A hanging table leaf is lifted by hand and must then rest level on two bars drawn from under the top. Design the bar; four per table, 240 a year.

Datum: the end rail's outer face (y = 0, outward positive) and the top's underside (z = 0). The bar slides in notches 26 mm wide, in the rail (22 mm thick) and in a guide from y = −115 to −175. Their common floor is 40 mm down at y = 0 and falls inward at 1.5°. An 8 mm peg stands in the guide at y = −125, its head 36 mm down, to stop the bar when pushed home.

The opposite half's bar begins beyond y = −330. A tie crosses 59 mm down. The hanging leaf is at y = 15, and a knob 12 mm high with a 4 × 16 screw shank must fit behind it.

Raised, the leaf spans y = 20 to 280. Reach at least half of it. The nose may take 270 N. Wear must not let the leaf droop.

Make the bar a wedge and wear looks after itself. Its upper face is level and its underside slopes 1.5° to match the floor. Drawn out 175 mm, it climbs 4.6 mm and jams against the top. If it wears, it is simply drawn a little further. It then reaches under 155 of the leaf's 260 mm.

It is 325 mm long, just short of the opposite bar, and 25 mm wide. It grows from 35.4 mm high at the nose to 43.9 at the tail. At full reach 150 mm remains behind the rail's outer face, to press up on the top.

The load gives 270 N × 0.175 m = 47 Nm. Beside the track that is 9 MPa, modest for beech along the grain.

A track 9 mm wide is cut in the underside, open at the tail. Its closed end meets the peg when the nose is flush with the rail. The bar is sawn, then tapered and grooved upside down, and its nose is drilled for the knob.

CAD program (OpenSCAD, mm):

```openscad
// Leaf support. Origin: upper edge of the nose.

$fn = 96;

FRAME_Y = 330;
GLUE_PLAY = 0.1;
SUPPORT_W = 25;
SUPPORT_L = 325;
SUPPORT_STROKE = 175;
SUPPORT_ANGLE = 1.5;
SUPPORT_SLOPE = tan(SUPPORT_ANGLE);
SUPPORT_RISE = SUPPORT_STROKE * sin(SUPPORT_ANGLE);
NOTCH_H = 40;
NOSE_H = NOTCH_H - SUPPORT_RISE;
TAIL_H = NOSE_H + SUPPORT_L * SUPPORT_SLOPE;
PEG_Y = 205;
PEG_D = 8;
TRACK_W = 9;
TRACK_DROP = 30;
TRACK_END = FRAME_Y - PEG_Y + (TRACK_W - PEG_D + GLUE_PLAY) / 2;  // meets the guide's peg when the support is home
HINGE_SCREW = [4, 16];
PILOT = [[3, 2.1], [4, 2.8], [5, 3.5], [10, 7]];
eps = 0.01;

// A pilot hole ends 1 beyond the tip of a screw that has passed through so much.
function pilot_depth(screw, through) = screw[1] - through + 1;

module track() {
    translate([0, 0, -TRACK_DROP - TAIL_H])
        linear_extrude(TAIL_H)
            hull()
                for (y = [-TRACK_END, -SUPPORT_L - TRACK_W])
                    translate([0, y]) circle(d = TRACK_W);
}

module pilot() {
    translate([0, eps, -NOSE_H / 2])
        rotate([90, 0, 0])
            cylinder(d = lookup(HINGE_SCREW[0], PILOT), h = pilot_depth(HINGE_SCREW, 0) + eps);
}

module support() {
    difference() {
        rotate([90, 0, 90])
            linear_extrude(SUPPORT_W, center = true)
                polygon([[0, 0], [-SUPPORT_L, 0], [-SUPPORT_L, -TAIL_H], [0, -NOSE_H]]);
        track();
        pilot();
    }
}

support();
```
